Behind a laser source, the cabinet's rear skin has an opening through which a technician reaches hoses, fibre and plugs. A removable cover is needed for it.

- The opening is 300 mm wide and 340 mm high, with corners of R10, in flat 1.52 mm sheet.
- Seen from the cabinet's front, there is room from the opening's middle for 183 mm to the right (a gas regulator) and 201 mm downward (cable grommets). Left and upward, 200 mm are free.
- The cover carries no load but its own weight and the push of a hand.
- The laser's 230 V supply runs behind it, so the cover gets an earth wire of its own from the frame, with an M5 ring terminal.
- It comes off from outside with one common tool, without loose nuts inside.
- Indoor workshop with dust; painted.
- 150 a year.

With no load to carry, a flat plate will do. Folded edges would add work and bring nothing, because the skin backs the rim all round. I choose 1.52 mm DC01, laser cut and powder coated.

The plate laps the opening by 20 mm on every side, so it measures 340 x 380 mm. That covers the gap against dust and still leaves 13 mm to the regulator and 11 mm to the grommets.

Four 4.5 mm holes take M4 screws, which go into nuts clinched in the skin, so nothing can drop inside. The holes are 320 mm apart across, which puts them in the middle of the side laps, with over 7 mm of metal to the plate's edge. They are 290 mm apart in height. The outer corners are rounded to R6, so that nobody is scratched when the plate is off.

As drawn, the plate has no place for the earth wire, and through the paint its screws don't earth it reliably. Before it is coated, an M5 x 10 earthing stud must be welded to its inner face, 100 mm to the left of the opening's middle and 45 mm below it, seen from the cabinet's front. The stud's thread and collar are masked from the powder.

The part in CadQuery (millimetres):

```python
"""Service hatch. Opens on the laser's hoses, fibre and plugs.

The opening's middle is at x = -120, z = 395: x counts from the cabinet's middle, to the right as seen from its front, and z from the floor.
The plate lies on the skin at y = 0, and y points outward.
"""

import cadquery as cq

SHEET = 1.52
CLEAR = {3: 3.4, 4: 4.5, 5: 5.5, 6: 6.6, 8: 9, 10: 11}
HATCH_LAP = 20
SERVICE_AT = (-120, 395)
SERVICE = (300, 340)
SERVICE_SCREWS = 290

middle = (SERVICE_AT[0], 0, SERVICE_AT[1])

hatch = (
    cq.Workplane("XZ", origin=middle)
    .rect(*[side + 2 * HATCH_LAP for side in SERVICE])
    .extrude(-SHEET)
    .edges("|Y")
    .fillet(6)
    .faces(">Y")
    .workplane(origin=middle)
    .rarray(SERVICE[0] + HATCH_LAP, SERVICE_SCREWS, 2, 2)
    .hole(CLEAR[4])
)

result = hatch
```
